Four carbon tubes form a level rectangular frame under a drone's body, which carries the bait dispenser at its front. This part joins two tubes at a corner, the same at all four. Required: 160 a year.

- Both tubes are 20 mm outside. Their axes meet at 90°, and that crossing is the datum.
- Each tube ends 13 mm short of the datum. The ends have no cross holes.
- Load at a front corner in a 3 g landing: 25 N downward, and about 3 N m that twists the front tube about its own axis.
- The joint is made once and never opened.
- Hands and folded arms pass close by, so there should be no sharp edges.
- Outdoor use, showers and dust.

Tubes without cross holes that never come apart are best glued, so the corner is two plain sockets in PA12 powder, printed with both lying flat.

Each socket reaches 54 mm from the crossing and holds 41 mm of tube. Against 3 N m of twist, the glue on that length sees 3,000 / (2π x 10² x 41) = 0.12 MPa, which is little for epoxy. The bore is 20.3 mm, which leaves room for a glue film, and the 27 mm outside gives walls of 3.35 mm.

A blind socket would trap air and push the tube back out as the glue goes in. An 8 mm vent therefore runs from the bottom of each socket out through the knuckle. Left open, these vents would let rain and dust into the tubes, so both are filled flush with silicone sealant once the glue has set. The knuckle is a 28 mm cube with its edges rounded by 6 mm, so nothing snags on it. The sockets' mouths stand 3.5 mm proud of the tubes, where square outer rims would miss the need for no sharp edges, so both rims are rounded by 1 mm.

The part in CadQuery (millimetres):

```python
"""Rail corner."""

import cadquery as cq

PRINT_PLAY = 0.3  # on the diameter, where a tube enters a printed fitting
LEAD_IN = 0.5
FITTING_D = 27
RAIL_D = 20
CORNER_L = 54
CORNER_STOP = 13
CORNER_VENT = 8
MOUTH_R = 1  # rounds the sockets' outer rims, which stand proud of the tubes


def seat(tube_d, mouth, end):
    """The bore of a printed fitting for a tube, with its lead-in."""
    r = (tube_d + PRINT_PLAY) / 2
    return (
        cq.Workplane("XY")
        .polyline([(end, 0), (end, r), (mouth - LEAD_IN, r), (mouth, r + LEAD_IN), (mouth, 0)])
        .close()
        .revolve(360, (0, 0, 0), (1, 0, 0))
    )


knuckle = cq.Workplane("XY").box(*[FITTING_D + 1] * 3).edges().fillet(6)

corner = (
    cq.Workplane("YZ")
    .circle(FITTING_D / 2)
    .extrude(CORNER_L)
    .union(cq.Workplane("ZX").circle(FITTING_D / 2).extrude(CORNER_L))
    .union(knuckle)
)
# the mouths' outer rims, while the sockets are still solid
corner = corner.faces(">X").edges().fillet(MOUTH_R)
corner = corner.faces(">Y").edges().fillet(MOUTH_R)

socket = seat(RAIL_D, CORNER_L, CORNER_STOP)
corner = corner.cut(socket).cut(socket.rotate((0, 0, 0), (0, 0, 1), 90))

for plane in ("YZ", "ZX"):  # vents for the glue, filled with silicone once it has set
    vent = (
        cq.Workplane(plane)
        .workplane(offset=-FITTING_D)
        .circle(CORNER_VENT / 2)
        .extrude(FITTING_D + CORNER_L)
    )
    corner = corner.cut(vent)

result = corner
```
